A gearless wind turbine generator needs the magnetic core for its stator. The turbine must start in light wind, so the magnets should feel as little cogging as possible.

- Inside it turns a magnet rotor, 100 mm across and 110 mm long, with 14 poles. The air gap is to be 1 mm.
- Outside it sits in an aluminium housing with a 144 mm bore (JS7), between a shoulder and a stop 110.7 mm apart.
- It holds a three-phase winding of 648 conductors in all, each of five 0.75 mm enamelled wires, behind 0.2 mm of film insulation.
- Field frequency: 82 Hz at 700 rpm.
- Braking by shorted phases puts up to 105 N m on the core, which must not slip with the housing at 85 °C.
- The winding's heat leaves through the core into the housing.
- Output is 1,500 turbines a year.

At 82 Hz solid iron would heat up from eddy currents, so the core is a stack of 0.5 mm laminations, stamped from M400-50A and interlocked in the die.

I choose 36 slots. With 14 poles the cogging comes in 252 small steps a turn, the least common multiple; 42 slots would give 42 large ones. Each slot has about 92 mm² for 18 conductors, or 40 mm² of copper. That is 43%, which leaves room for enamel, film and wedge. The 2.5 mm mouths let the wires in one after another. The teeth are 4 mm wide along the whole slot, so the field doesn't crowd at one point of them. Behind the slots lies a 5.6 mm yoke.

The outside is ground to 144.2 mm for a shrink fit. At 150 °C the housing's bore grows by about 0.4 mm and the core drops in. I estimate that the fit still holds 390 N m at 85 °C. So the core needs no key, and its unbroken round passes the heat on.

The part in CadQuery (millimetres):

```python
"""Stator core."""

import math
import cadquery as cq

SEAT_D = 144
CORE_SHRINK = 0.2
CORE_L = 110
STATOR_BORE = 102
STATOR_D = SEAT_D + CORE_SHRINK
SLOTS, TOOTH_W, SLOT_MOUTH, SLOT_INNER_R, SLOT_OUTER_R = 36, 4, 2.5, 52, 66.5
SLOT_CORNER = 0.8


def slot_side(radius):
    """A point on the flank of the slot that lies along +x, between teeth of even width."""
    half_pitch = math.pi / SLOTS
    return radius, radius * math.tan(half_pitch) - TOOTH_W / 2 / math.cos(half_pitch)


inner_x, inner_y = slot_side(SLOT_INNER_R)
outer_x, outer_y = slot_side(SLOT_OUTER_R)

mouth = (
    cq.Workplane("XY")
    .center(SLOT_INNER_R, 0)
    .rect(4, SLOT_MOUTH)
    .extrude(CORE_L)
)
slot = (
    cq.Workplane("XY")
    .polyline([(inner_x, -inner_y), (outer_x, -outer_y), (outer_x, outer_y), (inner_x, inner_y)])
    .close()
    .extrude(CORE_L)
    .edges("|Z and >X")
    .fillet(SLOT_CORNER)
    .union(mouth)
)
slots = (
    cq.Workplane("XY")
    .polarArray(0, 0, 360, SLOTS)
    .eachpoint(lambda loc: slot.val().moved(loc))
)

core = (
    cq.Workplane("XY")
    .circle(STATOR_D / 2)
    .circle(STATOR_BORE / 2)
    .extrude(CORE_L)
    .cut(slots)
)

result = core
```
